- Needed: 400 a year, two per truck.
- Holds a compact safety scanner of 0.25 kg that hangs inside a hollow truck leg and looks out sideways.
- Datum: the back of the leg's steel rail is y = 0, outward positive; x from the scanner's middle, along the leg; z from the floor.
- The scanner's mounting face must lie at z 165, facing down, so that it scans at z 100.
- Its 4 mm foot takes two M5 x 12 screws, at x ±37, y 30, driven from below.
- The rail's back is flat from z 75 to 215. The leg's side wall is at y 87 and its roof at z 215.
- A 5.4 mm cable runs lengthwise above the scanner, and the scanner's own lead must get up past its outer side.
- The leg is welded and painted before the scanner goes in.

A short shelf welded to the rail does the job, and flat bar already has the two faces that matter. I saw 100 mm of 40 x 12 mm S355 bar, then drill and tap it.

The 12 mm thickness is for the thread: an M5 x 12 screw passes the 4 mm foot and has 8 mm left, all of it in steel. The weight of the scanner is nothing to it. A width of 40 mm puts the edge 10 mm outside the screws' axes at y 30, and leaves 47 mm to the side wall for the scanner's lead. The length leaves 13 mm beyond each screw's axis. The top lies at z 177, so 38 mm remain under the leg's roof for the passing cable.

The part in CadQuery (millimetres):

```python
"""Scanner ledge. Its underside, z = 0 here, lies 165 above the floor."""

import cadquery as cq

CHANNEL_H = 55
LEG_IN = 460
LEG_BACK = LEG_IN + CHANNEL_H
LEG_SCANNER_SCREWS = [(25, -37), (25, 37)]
SIDE_SCANNER = (520, 570)

result = (
    cq.Workplane("XY")
    .box(100, 40, 12, centered=(True, False, False))
    .faces(">Z")
    .workplane(origin=(0, 0, 0))
    .pushPoints([(dx, SIDE_SCANNER[1] - LEG_BACK - dy) for dy, dx in LEG_SCANNER_SCREWS])
    .hole(5)
)
```
